- Removes the play from a crossed-roller guide: it pushes one rail sideways, 0.25 mm either way from nominal, and then stays put.
- Datum: the rail's mid-length, its back face, and the seat it is screwed to. Depth is measured away from that seat.
- Rail: 70 long, 4 deep. Rollers load it over almost its whole length.
- Housing wall behind the rail: 1 mm from the rail's back at the seat, leaning away at 15°, 72 long with ends rounded at 2.5 mm, so flat for 67.
- Housing ledge: at depth 3, 46 long, reaching 6 mm from the rail's back. Four M2 holes lie in it, 3.7 mm from the rail's back, at ±5 and ±15 along the rail.
- A cover lies at depth 10.5, and the M2 heads must stay under it.
- Adjusted once, at assembly. Indoor use; 450 a year.

The leaning wall suggests a wedge drawn in by the four screws. Each millimetre of draw moves the rail tan 15° = 0.27 mm, so the flange stands 1 mm off the ledge at nominal and can go either way by the 0.25 mm asked.

The wedge is 66 mm long, to back the rail behind its rollers, while the flange is only 38 mm, to fit the ledge. Radii of 3.5 mm join the two. The nose is 1.3 mm thick at its tip and stops 1 mm short of the rail's seat, which leaves room for the draw. The flange is 3.5 mm thick, and with the M2 heads it ends at depth 9.5, under the cover. The screw holes are 2.6 mm, so the gib can shift sideways as it wedges.

It is milled from brass, which slides on aluminium and steel without galling. The sloping face is cut on an angle plate.

CAD program (CadQuery, mm):

```python
"""Gib. x runs along the rail from its mid-length; the rail's back is at y = 18.5 and its seat at z = 17.5, and depth runs toward -z.
The nose lies between the rail's back and the housing's sloping wall."""

import math
import cadquery as cq

EDGE = 0.3  # broken edges and lead-ins
RAIL_PITCH = 10
RAIL_SCREWS = 5
RAIL_BACK, RAIL_TOP = 18.5, 17.5
RAIL_CLEAR = 2.6
RAIL_XS = [(k - (RAIL_SCREWS - 1) / 2) * RAIL_PITCH for k in range(RAIL_SCREWS)]
RAIL_ROOM, GIB_ANGLE, GIB_L, GIB_LIFT, GIB_T, GIB_EDGE, GIB_Y = 1, 15, 38, 1, 3.5, 24.2, 22.2
WEDGE_L = 66
GIB_R = 3.5
GIB_LEDGE = 14.5
GIB_HOLES = [(x + RAIL_PITCH / 2, GIB_Y) for x in RAIL_XS[:-1]]
GIB_TIP, GIB_FLANGE = RAIL_TOP - GIB_LIFT, GIB_LEDGE - GIB_LIFT
GIB_BACK = GIB_FLANGE - GIB_T


def gib_slope(z):
    """The y of the wedge face at a height z."""
    return RAIL_BACK + RAIL_ROOM + (RAIL_TOP - z) * math.tan(math.radians(GIB_ANGLE))


def gib_outline():
    """Plan of the gib: the long wedge, and the flange that its screws draw in."""
    root = gib_slope(GIB_FLANGE)
    return (
        cq.Workplane("XY", origin=(0, 0, GIB_BACK))
        .moveTo(-WEDGE_L / 2, RAIL_BACK)
        .lineTo(WEDGE_L / 2, RAIL_BACK)
        .lineTo(WEDGE_L / 2, root)
        .lineTo(GIB_L / 2 + GIB_R, root)
        .tangentArcPoint((-GIB_R, GIB_R))
        .lineTo(GIB_L / 2, GIB_EDGE)
        .lineTo(-GIB_L / 2, GIB_EDGE)
        .lineTo(-GIB_L / 2, root + GIB_R)
        .tangentArcPoint((-GIB_R, -GIB_R))
        .lineTo(-WEDGE_L / 2, root)
        .close()
    )


wedge = (
    cq.Workplane("YZ")
    .polyline([
        (RAIL_BACK, GIB_FLANGE),
        (gib_slope(GIB_FLANGE), GIB_FLANGE),
        (gib_slope(GIB_TIP), GIB_TIP),
        (RAIL_BACK + EDGE, GIB_TIP),
        (RAIL_BACK, GIB_TIP - EDGE),
    ])
    .close()
    .extrude(WEDGE_L / 2, both=True)
)
holes = cq.Workplane("XY").pushPoints(GIB_HOLES).circle(RAIL_CLEAR / 2).extrude(GIB_TIP)

result = gib_outline().extrude(GIB_T).union(wedge).cut(holes)
```
